- The post stands at the back of a robot's body. With a spine opposite, it ties the base plate to the flange from which the robot hangs.
- Datum: body axis and top of the base plate. The flange's underside is 572 mm up. Both plates have holes for M5 at x = ±16, y = 116.5.
- Two half covers of 124 mm inside radius meet at x = 0 on its outer side. Their M3 screws sit 7 mm either side of that seam, 188 and 384 mm up.
- Cable bundles of 4.3, 4.9 and 5.8 mm climb its inner side at x = -7, 0 and 7.5. A flat sheet at y = 110 covers them, held by M3 screws at x = ±16, 30, 147 and 264 mm up, and by one more at x = 16, 374 mm up. The screw at x = -16, 264 mm up, also holds a cable clamp. The bundles must not shift.
- Pull: 1,000 N, if the post carries it alone.
- Earth: the cables carry 200 V. The base plate is earthed, and the post passes the earth on to the covers and the sheet through their screws.
- Dry air, 15 to 30 °C.
- 200 a year.

The post needs the same section over its whole 572 mm: a flat inside, a 124 mm arc outside and three cable grooves. Extruding 6063 gives all of these at once. Only the ends and the threaded holes remain to be machined, and then it is anodised. All threads are masked for this, because the oxide insulates and the earth passes through the screws.

The section is 44 mm wide and up to 14 mm thick. Each groove is 0.9 of its bundle deep, so the covering sheet presses the cables still. It is wider than the bundle in the same ratio, which gives the squeezed cable somewhere to go. The ribs left between the grooves are 1.6 and 1.9 mm thick.

The M5 threads in the ends lie outside the grooves, with about 4 mm of metal toward the flat and toward the arc. Where the screw holes cut it most, about 460 mm² remains, so 1,000 N gives 1,000/460 = 2.2 MPa. The room for threads and grooves sets the section, not strength.

The part in build123d (millimetres):

```python
"""Rear post."""

from dataclasses import dataclass
from build123d import *

SEAM_TURN = -39
BODY_D = 250
COVER_T = 1
CAGE_R = BODY_D / 2 - COVER_T
BASE_T = 16
SKIRT_Z = 588
SEAM_SCREW_Z, SEAM_SCREW_ANGLE, RIM_SCREW_ANGLES = (8, 204, 400, 596), 3.2, (60,)
COVER_HOLES = [(a, z) for z in SEAM_SCREW_Z for a in (SEAM_SCREW_ANGLE, 180 - SEAM_SCREW_ANGLE)] + [(a, SEAM_SCREW_Z[-1]) for a in RIM_SCREW_ANGLES]
POST_W, POST_Y, PROFILE_EDGE = 44, 110, 0.7
CAGE_H = SKIRT_Z - BASE_T
LIFT = (-10, 310)
DECK_Z = 108
DECK_T = 22
LANES = {"arm": (7, 4.3), "feedback": (0, 4.9), "power": (-7.5, 5.8)}  # each one's place across a clamp, and its diameter
CLAMP_W = 10
CLAMP_GRIP = 7.5
CLAMP_HOLES = 28
LOOP_R = 30
LUG_Y = 70
HANGER_T = 2
MOVING_CLAMP_Z = DECK_Z + DECK_T - CLAMP_W / 2
FIXED_CLAMP_Z = MOVING_CLAMP_Z + LIFT[1] / 2
GUIDE_T = 2
GUIDE_SCREW_X, GUIDE_SCREW_Z, POST_SQUEEZE = 16, (46, 163, FIXED_CLAMP_Z, 390), 0.9
BODY = Rot(0, 0, SEAM_TURN)
DOWN = Rot(180, 0, 0)
TO_X = Rot(0, 90, 0)
TO_Y = Rot(-90, 0, 0)
FROM_Y = Rot(90, 0, 0)
AT_CAGE = BODY * Pos(0, 0, BASE_T)
AT_FLANGE = BODY * Pos(0, 0, SKIRT_Z)
AT_FRONT_COVER, AT_REAR_COVER = BODY * Rot(0, 0, -90), BODY * Rot(0, 0, 90)
AT_DECK = BODY * Pos(0, 0, DECK_Z)
SIDES = (-1, 1)
AT_HANGER = AT_DECK * Pos(LOOP_R, LUG_Y)
AT_GUIDE = BODY * Pos(0, POST_Y, 0) * FROM_Y
FIXED_CLAMP = AT_GUIDE * Pos(-LOOP_R, FIXED_CLAMP_Z, GUIDE_T) * Rot(0, 0, -90)
LUG_CLAMP = AT_HANGER * Pos(0, HANGER_T, CLAMP_W / 2) * TO_Y * Rot(0, 0, 90)
PITCH = {2: 0.4, 2.5: 0.45, 3: 0.5, 4: 0.7, 5: 0.8, 8: 1.25}
CAP, BUTTON, SUNK, GRUB = "ISO4762", "ISO7380", "ISO10642", "ISO4026"


@dataclass
class Screws:
    """Like screws of one joint. Each place lies under a head, with the shank along its -z; grip is the length that passes before the thread."""

    name: str
    standard: str
    d: float
    length: float
    grip: float
    places: list


def seated(name, standard, d, length, grip, seats):
    """Screws placed by the points at which they enter the tapped piece."""
    return Screws(name, standard, d, length, grip, [seat * Pos(0, 0, grip) for seat in seats])


def spots(at, points, z=0):
    return [at * Pos(x, y, z) for x, y in points]


def both(*points):
    return [(s * x, y) for x, y in points for s in SIDES]


def radial(at, r, z, angles):
    return [at * Rot(0, 0, a) * Pos(r, 0, z) * TO_X for a in angles]


def clamp_spots(*clamps):
    return [at * Pos(0, s * CLAMP_HOLES / 2, CLAMP_GRIP) for at in clamps for s in SIDES]


def cover_spots(at):
    return [p for a, z in COVER_HOLES for p in radial(at, BODY_D / 2, z, [a])]


CAGE_SPOTS = both((48, -91), (16, -113.5), (16, 116.5))  # four in the spine, two in the post
GUIDE_SPOTS = [*both(*[(GUIDE_SCREW_X, z) for z in GUIDE_SCREW_Z[:2]]), *[(GUIDE_SCREW_X, z) for z in GUIDE_SCREW_Z[2:]]]
BASE_SCREWS = seated("Base screw", CAP, 5, 20, 10, [p * DOWN for p in spots(AT_CAGE, CAGE_SPOTS)])
FLANGE_SCREWS = seated("Flange screw", CAP, 5, 50, 38, spots(AT_FLANGE, CAGE_SPOTS))
COVER_SCREWS = Screws("Cover screw", BUTTON, 3, 6, COVER_T, cover_spots(AT_FRONT_COVER) + cover_spots(AT_REAR_COVER))
LONG_CLAMP_SCREWS = Screws("Long clamp screw", BUTTON, 3, 16, CLAMP_GRIP + GUIDE_T, clamp_spots(FIXED_CLAMP, LUG_CLAMP)[1:])
GUIDE_SCREWS = Screws("Guide screw", SUNK, 3, 8, GUIDE_T, spots(AT_GUIDE, GUIDE_SPOTS, GUIDE_T))
ON, UNDER, CUT = (Align.CENTER, Align.CENTER, Align.MIN), (Align.CENTER, Align.CENTER, Align.MAX), Mode.SUBTRACT


def seen_from(at, places):
    return [at.inverse() * p for p in places]


def tap(screws, at, through=0, part=slice(None)):
    """Tapped holes: right through a wall of `through`, or blind, with two pitches of thread and two of core hole past the tip."""
    pitch = PITCH[screws.d]
    with Locations(*seen_from(at, screws.places[part])):
        Cylinder(screws.d / 2, screws.grip + through if through else screws.length + 2 * pitch, align=UNDER, mode=CUT)
        if not through:
            Cylinder((screws.d - pitch) / 2, screws.length + 4 * pitch, align=UNDER, mode=CUT)
        if screws.standard == GRUB:
            Cylinder(screws.d / 2, 5, align=ON, mode=CUT)


def oblong(x, y, r=0, mode=Mode.ADD):
    with Locations((sum(x) / 2, sum(y) / 2)):
        size = abs(x[1] - x[0]), abs(y[1] - y[0])
        RectangleRounded(*size, r, mode=mode) if r else Rectangle(*size, mode=mode)


with BuildPart() as p:
    with BuildSketch() as section:
        Circle(CAGE_R)
        oblong((-POST_W / 2, POST_W / 2), (POST_Y, BODY_D), mode=Mode.INTERSECT)
        for across, d in LANES.values():  # the bundles rise in these grooves, pressed in by the covering sheet
            with Locations((-across, POST_Y)):
                Rectangle(round(d / POST_SQUEEZE, 1), 2 * round(POST_SQUEEZE * d, 1), mode=CUT)
        fillet(section.vertices(), PROFILE_EDGE)
    extrude(amount=CAGE_H)
    for screws in (BASE_SCREWS, FLANGE_SCREWS, COVER_SCREWS, GUIDE_SCREWS, LONG_CLAMP_SCREWS):
        tap(screws, AT_CAGE)

result = p.part
```
